- Fixed axle for an idler gear between a motor pinion and a wheel, all three in one line.
- Datum: front face of the aluminium plate that carries it, forward positive.
- In the plate: a Ø28 recess, 2 mm deep, with a blind M8 thread on its axis.
- Bearing 15 × 35 × 11 from +9.5 to +20.5. Its inner ring must stand still.
- A Ø20 washer lies in front of the bearing.
- The gear runs from +6 to +24; behind its bearing it is open to Ø29.
- Each mesh pushes with about 400 N at the peak, both the same way: 0.8 kN on the axle.
- Runs in an oil bath.
- 200 a year are needed.

With 0.8 kN on a short overhang, strength is easy; holding the axle square is the real task. The stud is turned from 42CrMo4, 22 mm long, with a Ø9 hole for one M8 screw.

Its foot is Ø27.95, which centres in the plate's recess and gives the clamped joint a wide base. The foot ends at +4, 2 mm clear of the turning gear. A Ø20 step then stops the bearing at +9.5.

The journal is Ø14.99, so the bearing slides on by hand. It ends 0.5 mm short of the bearing's front face, so the washer clamps the inner ring and not the stud. At the journal's root the bending stress is 800 N × 5.5 mm / 288 mm³ = 15 MPa.

The model, in CadQuery:

```python
"""Idler stud. The plate's front face is at z = 136, and z points forward."""

import cadquery as cq

LEAD = 0.8
PILOT_PLAY = 0.1  # half of it is taken off the foot's diameter
SLIDING = 0.01
CLEARANCE = {8: 9}
BEARING = {"6202": (15, 35, 11)}  # ISO 15
CASE = dict(back=128)
PLATE_PAD = dict(height=8)
GEARS = dict(back=142, width=18)
STUD = dict(d=28, sunk=2, shoulder=20)  # the idler gear's

PAD_FRONT = CASE["back"] + PLATE_PAD["height"]
IDLER_BEARING_X = GEARS["back"] + (GEARS["width"] - BEARING["6202"][2]) / 2
IDLER_WASHER_X = IDLER_BEARING_X + BEARING["6202"][2]


def steps(*rows, bore=0):
    """The profile of a stepped shaft: its start, then (diameter, end) for each step; both ends have a lead-in."""
    start, *rows = rows
    points, z = [(bore / 2, start), (rows[0][0] / 2 - LEAD, start)], start + LEAD
    for d, end in rows:
        points += [(d / 2, z), (d / 2, end)]
        z = end
    return points[:-1] + [(d / 2, z - LEAD), (d / 2 - LEAD, z), (bore / 2, z)]


STUD_PROFILE = steps(
    PAD_FRONT - STUD["sunk"],
    (STUD["d"] - PILOT_PLAY / 2, GEARS["back"] - 2),
    (STUD["shoulder"], IDLER_BEARING_X),
    (BEARING["6202"][0] - SLIDING, IDLER_WASHER_X - 0.5),
    bore=CLEARANCE[8],
)

stud = cq.Workplane("XZ").polyline(STUD_PROFILE).close().revolve(360, (0, 0), (0, 1))

result = stud
```
